A crane motor's brake is opened by a ring-shaped electromagnet. This part is what magnetises it.
- Supply: 171 V DC from a half-wave rectifier, on whenever the motor runs, up to half an hour at a stretch.
- Heat: no more than about 15 W when cold.
- To pull the armature across a worn gap it must still give 450 ampere-turns when hot (resistance up by 40 %) and with the voltage 10 % low.
- Room: a ring-shaped groove in the iron magnet, 22.6 mm deep from the outer pole face. At the floor it is 37.5 mm across inside and 70.5 mm outside, with 1.5 mm corner radii, and it widens slightly toward its mouth.
- Epoxy fills the groove to 2 mm below the pole face and must cover the part.
- Two leads leave through the groove's outer wall, 14.6 mm below the pole face.
- Quantity: 3,000 a year.

Fifteen watts from 171 V means 171² / 15, or about 1,950 ohms. The coil has 9,000 turns of 0.132 mm enamelled copper. At a mean diameter of 54 mm that is about 1,530 m of wire, which gives that resistance.

Cold, it makes 9,000 x 171 / 1,950 = 790 ampere-turns. Hot and at low voltage 790 x 0.9 / 1.4 = 508 remain, above the 450 asked for.

The ring is 41 mm inside, 67 mm outside and 18 mm long. Copper fills about 123 of its 234 mm² section; enamel, tape and the gaps between round wires need the rest. Self-bonding wire holds the coil together without a bobbin, whose walls would cost turns, and tape covers it all over.

At the groove's floor there is 1.75 mm between coil and iron on both sides. That clears the 1.5 mm corners, so the coil sits flat, and lets the resin flow round it. Above it 2.6 mm of epoxy covers the winding.

The model, in build123d:

```python
"""Brake coil. Self-bonding wire, taped all over.

The groove's floor is at z = 3 and its mouth points to -z, with the outer pole face at z = -19.6.
"""

from build123d import *

ROOM_Z = 3
COIL_BORE = 41
COIL_D = 67
COIL_L = 18


def turned(*corners):
    """A solid of revolution about z through corners (diameter, z), or (diameter, z, corner radius)."""
    with BuildPart() as body:
        with BuildSketch(Plane.XZ) as section:
            with BuildLine():
                Polyline(*[(c[0] / 2, c[1]) for c in corners], close=True)
            make_face()
            for d, z, r in (c for c in corners if len(c) == 3):
                fillet(section.vertices().sort_by_distance((d / 2, z))[0], r)
        revolve(axis=Axis.Z)
    return body.part


result = turned((COIL_BORE, ROOM_Z), (COIL_D, ROOM_Z), (COIL_D, ROOM_Z - COIL_L), (COIL_BORE, ROOM_Z - COIL_L))
```
